At the head end of a fretless bowed lyre, four strings need a fixed end to their sounding length.

- Mortise: 28.7 × 3.7 mm, corners of radius 1.1, 2 mm deep in the front face of the frame. The fingerboard's end stands against the long front side, with its playing face 5 mm above the frame.
- Strings: 0.28, 0.75, 0.7 and 0.25 mm thick, 6.5 mm apart, centred; up to 80 N each.
- They arrive almost level and then dive into holes in the frame, whose mouths lie 9.5 mm behind the nut's front face.
- The underside of each string must pass 0.2 to 0.6 mm above the fingerboard.
- The sounding length must end at the front face, and strings must slide while being tuned.
- Need: 40 a year.

Thin steel wire under 80 N cuts into soft wood, so the nut is blackened rosewood, milled from strip in a vise. It measures 28.5 × 3.5 mm with corners of radius 1, which leaves 0.1 mm for glue all round.

The slots are 90 degree vees, 0.4 mm deep, because a vee centres any gauge on both flanks and one pointed cutter makes all four. Their roots lie 5.3 mm above the frame at the front. The thinnest string then passes about 0.35 mm over the fingerboard and the thickest 0.45 mm.

Each slot falls 10 degrees toward the back, so the string bears on the front edge and its length ends there. The top rear edge is rounded 2 mm, but the slots run out low on that round. A straight root would end there in a sharp corner of about 130 degrees, 0.3 mm short of the rear face, on which the string would turn down by over 20 degrees to its hole and could catch while being tuned. So after a straight run of 2.1 mm each slot bends down on a radius of 2 mm. The strings leave it at less than 40 degrees, before the bend runs out. A square needle file, held on its edge, rounds these rear ends after milling, with the front edge left as it is. The fingerboard's end backs the nut against tipping forward, so the 2 mm bed is deep enough.

CAD program (CadQuery, mm):

```python
"""Nut."""

from math import radians, tan
import cadquery as cq

NUT_WIDTH = 28.5
BED = 2  # fingerboard and main nut are let in so deep
NUT_THICK, NUT_PITCH = 3.5, 6.5
NUT_TOP, NUT_R, SLOT_ANGLE, SLOT_DEPTH, SLOT_FALL = 5.7, 2, 90, 0.4, 10  # vee slots hold any gauge on both flanks
SLOT_RUN, SLOT_BEND_R = 2.1, 2  # a slot runs straight so far, then bends down, so that its string slides over no corner
FIT_R = 1  # corners of the pieces that are let in
SLOT_PLACE = cq.Plane.XZ((0, -NUT_THICK / 2, NUT_TOP - SLOT_DEPTH)).rotated((-SLOT_FALL, 0, 0))  # a string bears on the slot's front edge
NUT_SLOTS = [(i - 1.5) * NUT_PITCH for i in range(4)]


def vee(x, angle, depth=2):
    """The corners of a groove's section, with its root at x."""
    half = depth * tan(radians(angle / 2))
    return [(x, 0), (x + half, depth), (x - half, depth)]


def section(x):
    """A slot's section, where its straight run ends."""
    return cq.Workplane(SLOT_PLACE).workplane(offset=-SLOT_RUN).polyline(vee(x, SLOT_ANGLE)).close()


width = NUT_WIDTH
slots = NUT_SLOTS
bed = BED

outline = cq.Workplane("XY").box(width, NUT_THICK, 4 * NUT_TOP).edges("|Z").fillet(FIT_R)

nut = (
    cq.Workplane("XY", origin=(0, 0, (NUT_TOP - bed) / 2))
    .box(width, NUT_THICK, NUT_TOP + bed)
    .faces(">Z").edges(">Y").fillet(NUT_R)
    .intersect(outline)
)
for x in slots:
    run = section(x).extrude(2 * NUT_THICK)  # out through the front
    bend = section(x).revolve(90, (0, -SLOT_BEND_R), (-1, -SLOT_BEND_R))  # down and out at the back
    nut = nut.cut(run.union(bend))

result = nut
```
